An instrument's aluminium base plate is bolted to an optical table and taken off again many times. I need an insert for each bolt hole, so that the screws don't chew up the anodised plate.

Take the plate's top face as datum. The plate is 9 mm thick. Each hole is 10 mm in diameter, with a recess 14.3 mm wide and 2.5 mm deep at the top. An M6 cap screw with a 12 mm washer passes through, tightened to about 5 N m, which is roughly 4.2 kN. The insert must end flush with the top, stay in place when the plate is lifted, and never touch the table, since the plate itself has to rest there. Use is indoors, in clean rooms. We need 600 a year.

The insert has to take wear from the washer and spread 4.2 kN into aluminium. I turn it from C45 steel and blacken it.

A 14 mm flange, 2.5 mm thick, fills the recess flush with 0.15 mm of air round it. Its underside bears on 75 mm², so the aluminium sees 4200 / 75 = 56 MPa, far below its yield.

The shank is 10.04 mm in a 10 mm hole, a press fit that holds it when the plate is lifted. A 0.3 mm chamfer leads it in. The insert is 8.8 mm long, which keeps it 0.2 mm off the table.

The 6.6 mm bore clears M6. Its mouth has a 1.3 mm round that guides the screw in. The mouth is then 9.2 mm wide, so the 12 mm washer is needed: a bare head would hardly touch the flat.

CAD program (CadQuery, mm):

```python
"""Lug seat."""

import cadquery as cq

BREAK = 0.3
CLEAR = {2: 2.4, 3: 3.4, 4: 4.5, 6: 6.6}
LUG_D, LUG_ROUND = 14, 1.3
LUG_T, LUG_SHANK, LUG_L, LUG_PRESS = 2.5, 10, 8.8, 0.04

seat = (
    cq.Workplane("XY")
    .circle(LUG_D / 2)
    .extrude(-LUG_T)
    .faces("<Z")
    .workplane()
    .circle((LUG_SHANK + LUG_PRESS) / 2)
    .extrude(LUG_L - LUG_T)
    .faces("<Z or >Z")
    .edges()
    .chamfer(BREAK)
    .faces(">Z")
    .workplane()
    .hole(CLEAR[6])
    .faces(">Z")
    .edges(cq.selectors.RadiusNthSelector(0))
    .fillet(LUG_ROUND)
)

result = seat
```
